This part closes the front of a caulking gun and takes the full push of the cartridge, up to 1,200 N forward along the axis.

The cartridges are 49 to 50 mm in diameter and 215 to 217 mm long, with a nozzle on a 15 mm thread. The user puts the nozzle through first, with the cartridge tilted, then swings its rear end in from the side. There are 225.5 mm free between the part's floor and the retracted push disc.

Two flat steel straps, 15 mm wide and 1.5 mm thick, come forward above and below. Their inner faces are 51.4 mm apart at the body, 230 mm behind the floor, and may open out slightly. Each turns in over the front face by 5 mm. The gun may be no more than 60 mm wide. It lives in damp vans. We build 200,000 a year at a low price.

A round, shallow shell is a natural drawing, so the cup is drawn from 1.5 mm S355, which can be spot welded to the steel straps and then powder coated with them.

The bore is 51 mm, 1 mm over the thickest cartridge. The outside is then 54 mm, inside the 60 mm limit, and the straps open out by 1.3 mm each to reach it. A wall standing 11.5 mm above the floor keeps the cartridge's nose in place.

The floor has a 27 mm opening. A hole close to the 15 mm thread would stop the nozzle from tilting as the cartridge swings in. The floor that is left still reaches well inside the straps' lips.

The inside corner has a 2 mm radius, to keep the curve under the cartridge's front edge small. That is tight for a first draw, so a second stroke sharpens it. The opening is pierced after drawing, so that the draw doesn't distort it.

The part in FreeCAD (millimetres):

```python
"""Cup."""

import FreeCAD as App
import Part
from FreeCAD import Vector

CUP_H, CUP_R = 13, 2
CUP_BORE, CUP_T, CUP_HOLE = 51, 1.5, 27  # room for the cartridge's nose and nozzle to tilt as it swings in
CUP_D = CUP_BORE + 2 * CUP_T


def round_bottomed(d, h, r):
    cylinder = Part.makeCylinder(d / 2, h)
    bottom = [e for e in cylinder.Edges if e.CenterOfMass.z < 0.01]
    return cylinder.makeFillet(r, bottom)


outside = round_bottomed(CUP_D, CUP_H, CUP_R + CUP_T)
inside = round_bottomed(CUP_BORE, CUP_H, CUP_R).translated(Vector(0, 0, CUP_T))
hole = Part.makeCylinder(CUP_HOLE / 2, CUP_H + 2, Vector(0, 0, -1))

cup = outside.cut(inside).cut(hole)

result = cup
Part.show(result)
```
